Over the filter of a pass box sits a plenum, and this part is its top with the front and rear walls; two plates, 436 mm wide and 2 thick, close the ends. From the middle of the top, x right and y rearward, the filter's upper face lies 67 below, with a gel channel 12 wide centred on a 434 square, into which the walls must dip 8 to seal; a 92 x 90 blower outlet enters at the middle, the 5 kg blower stands on M4 mounts at x ±80, y 19 and 141, an M4 thermostat sits at (150, -184), hose nipples with 7.8 mm spigots at (-185, -190) and (-185, 20), and an M5 pressure switch on the front wall, 25 right and 30 down. A baffle 35 high hangs under the outlet, the air in it reaches 70 °C and 430 Pa above the air outside, and 300 are built a year.

The walls' lower edges do the sealing, so they are plain cut edges of the sheet: a knife 2 mm thick that leaves 5 on either side in the 12 mm gel channel. The part is a channel of 2 mm stainless 304, laser-cut and folded twice.

The walls are 75 high, 67 down to the filter and 8 into the gel. Under the baffle that leaves 30 mm above the filter for the air to spread.

Across the walls it measures 436, but along the folds only 432, so that the two end plates complete a 436 square.

The air lifts the top with 430 Pa x 0.178 m² = 77 N, while the blower presses on it with 49 N. Two millimetres hold under three turns of M4, so the holes for mounts and thermostat are 5.4 and the switch's is 6.4, for clinch nuts. The nipples get plain 8 mm holes.

The model, in build123d:

```python
"""Plenum hood. Top and two walls; their lower edges are the knife edge."""

from build123d import *

PLATE = 2
CLINCH_D = 5.4
CLINCH_5_D = 6.4  # hole for an M5 clinch nut
HEPA_W, HEPA_H, HEPA_RIM, HEPA_Z = 450, 69, 16, 584
KNIFE_DIP = 8
PLENUM_W = HEPA_W - HEPA_RIM + PLATE
KNIFE_Z, PLENUM_Z = HEPA_Z + HEPA_H - KNIFE_DIP, 720
PLENUM_H = PLENUM_Z - KNIFE_Z
SPIGOT_D = 8
PLENUM_TAPS = [(-185, -190), (-185, 20)]
SCROLL_W = 92
SCROLL_FRONT = 132
TONGUE_X = -42
OUTLET_L = SCROLL_FRONT + TONGUE_X
OUTLET_X = (TONGUE_X - SCROLL_FRONT) / 2
MOUNT_X = (-68, 54)
MOUNT_Z = 80
MOUNTS = [(x, z) for x in MOUNT_X for z in (-MOUNT_Z, MOUNT_Z)]
FAN_Y = -OUTLET_X
THERMOSTAT_AT = (150, -184)
AIR_SWITCH_AT = (25, 690)


def outline(*corners):
    """A face through corners (x, y) or (x, y, radius)."""
    face = Face(Wire.make_polygon([c[:2] for c in corners]))
    for x, y, *radius in corners:
        if radius:
            face = face.fillet_2d(radius[0], [face.vertices().sort_by_distance((x, y))[0]])
    return face if face.normal_at().Z > 0 else -face


def folded(t, *corners):
    """The section of a folded sheet. The metal lies left of the corners; a third number is an inside radius other than t."""
    points = [Vector(c[:2]) for c in corners]
    lefts = [Vector(0, 0, 1).cross(b - a).normalized() for a, b in zip(points, points[1:])]
    near, far = [], []
    for corner, point, before, after in zip(corners, points, lefts[:1] + lefts, lefts + lefts[-1:]):
        across = point + (before + after) * (t / (1 + before.dot(after)))
        inside, turn = (*corner, t)[2], before.cross(after).Z
        radii = ([], []) if abs(turn) < 1e-9 else ([inside + t], [inside]) if turn > 0 else ([inside], [inside + t])
        near.append((point.X, point.Y, *radii[0]))
        far.append((across.X, across.Y, *radii[1]))
    return outline(*near, *far[::-1])


def channel(t, width, legs):
    """A U section with its back on y = 0 and its legs down."""
    return folded(t, (width / 2, -legs), (width / 2, 0), (-width / 2, 0), (-width / 2, -legs))


with BuildPart() as part:
    extrude(Plane.YZ * channel(PLATE, PLENUM_W, PLENUM_H), PLENUM_W / 2 - PLATE, both=True)
    with BuildSketch():
        RectangleRounded(SCROLL_W, OUTLET_L, 2)
    extrude(amount=-PLATE, mode=Mode.SUBTRACT)
    with Locations(*[(z, FAN_Y + x) for x, z in MOUNTS], THERMOSTAT_AT):
        Hole(CLINCH_D / 2)
    with Locations(PLENUM_TAPS):
        Hole(SPIGOT_D / 2)
    with Locations(Plane.XZ.offset(PLENUM_W / 2)), Locations((0, -PLENUM_Z)), Locations(AIR_SWITCH_AT):
        Hole(CLINCH_5_D / 2, PLATE)

result = part.part
```
